Shelves in a laboratory freezer hang on rails that users re-space by hand. The rails hook into columns on the room's walls; this part is half the height of one column.

- Rail hook: a neck 6 mm high and 1.5 mm thick, then a head 11 mm high with a 2.5 mm nose above and below the neck. The head starts 1.5 mm behind the rail's flat face and ends 7 mm behind it. The neck is bent out of the rail to a 1.5 mm inside radius, so at the rail's face it reaches 2.25 mm to one side of the slot's middle. The hook's edges are broken by 0.2 mm on both faces.
- A hook may come out only when partly lifted, never at rest or levered fully up.
- The rail's face lies 9 mm off the wall.
- M4 threads in the wall: 325 mm above and below the part's middle. They are rivet nuts whose heads stand 1 mm off the wall; a nylon sleeve 8 mm across and 7 mm long fills the space from each head to the back of the slotted face, so that the screw can't dish it.
- An identical part is centred 708 mm higher; both must keep to one grid of shelf steps of about 30 mm.
- Room: 13 mm either side of the screw line.
- Load: 590 N a shelf on four hooks, about 148 N each; 308 N on a front hook with the shelf drawn out 300 mm. Two shelves per part.
- -30 °C; wiped with detergent or 70% ethanol.
- 24,000 a year.

One constant section at 24,000 a year suits roll forming from punched strip. 304 stainless stands the wiping without a coating that hooks would scrape off. The model shows no burrs, but punching and cutting leave them where hands and cloths pass: the strip's edges, slots and screw holes included, are broken by 0.2 mm on both faces before it is formed, and the ends after they are cut. The model draws all these edges square, and a note in it calls for the break.

The section is a channel 25 mm wide and 9 mm deep in 1 mm sheet. Its depth puts the slotted face where the rails need it and leaves 2 mm between hook and wall. The 1 mm web fits the 1.5 mm space behind the rail's face with 0.5 mm to spare.

Slots are 14 mm high. The 11 mm head passes only between 2.5 and 5.5 mm of lift. The neck can rise 8 mm, and there the upper nose catches. The slots are 5 mm wide, which clears the hook's bend by 0.25 mm.

The pitch is 29.5 mm, because 24 steps make exactly 708 mm, so the next upright's slots fall on the same grid; three places are left out at the joint. There are 21 slots, with a 4.5 mm screw hole beyond each end of the row.

The broken edges leave 0.6 mm of the web and 1.1 mm of the neck to bear on each other. A front hook under a drawn shelf first presses there with 308 / (1.1 x 0.6) = 467 MPa, over twice the yield of 304, so the edges will flatten until more of them bears. Even the full section gives 308 / (1.5 x 1) = 205 MPa, about the yield, so this contact needs a load test.

The model, in CadQuery:

```python
"""Upright. X = 0 is the slotted face and X = 9 the wall; Z is up from the floor under the freezer, so the part's middle is at Z = 588."""

import cadquery as cq

CLEAR = 4.5
UPRIGHT_W, UPRIGHT_D, UPRIGHT_L, UPRIGHT_SCREW, SLOT_W, SLOT_H, PITCH, SLOTS = 25, 9, 694, 325, 5, 14, 29.5, 21
UPRIGHT_ZS = (588, 588 + 24 * PITCH)
T = 1  # sheet thickness, also the inside bend radius
# Edges are drawn square. Break them by 0.2 on both faces: the strip's, with its slots and holes, before forming; the ends after cutting.


def make_upright():
    outside = (
        cq.Workplane("XY")
        .box(UPRIGHT_D, UPRIGHT_W, UPRIGHT_L, centered=(False, True, True))
        .edges("|Z and <X")
        .fillet(2 * T)
    )
    inside = (
        cq.Workplane("XY", origin=(T, 0, 0))
        .box(UPRIGHT_D, UPRIGHT_W - 2 * T, UPRIGHT_L, centered=(False, True, True))
        .edges("|Z and <X")
        .fillet(T)
    )
    slots = (
        cq.Workplane("YZ")
        .rarray(1, PITCH, 1, SLOTS)
        .rect(SLOT_W, SLOT_H)
        .extrude(T)
        .edges("|X")
        .fillet(0.6)
    )
    screws = (
        cq.Workplane("YZ")
        .rarray(1, 2 * UPRIGHT_SCREW, 1, 2)
        .circle(CLEAR / 2)
        .extrude(T)
    )
    return outside.cut(inside).cut(slots).cut(screws)


result = make_upright().translate((0, 0, UPRIGHT_ZS[0]))
```
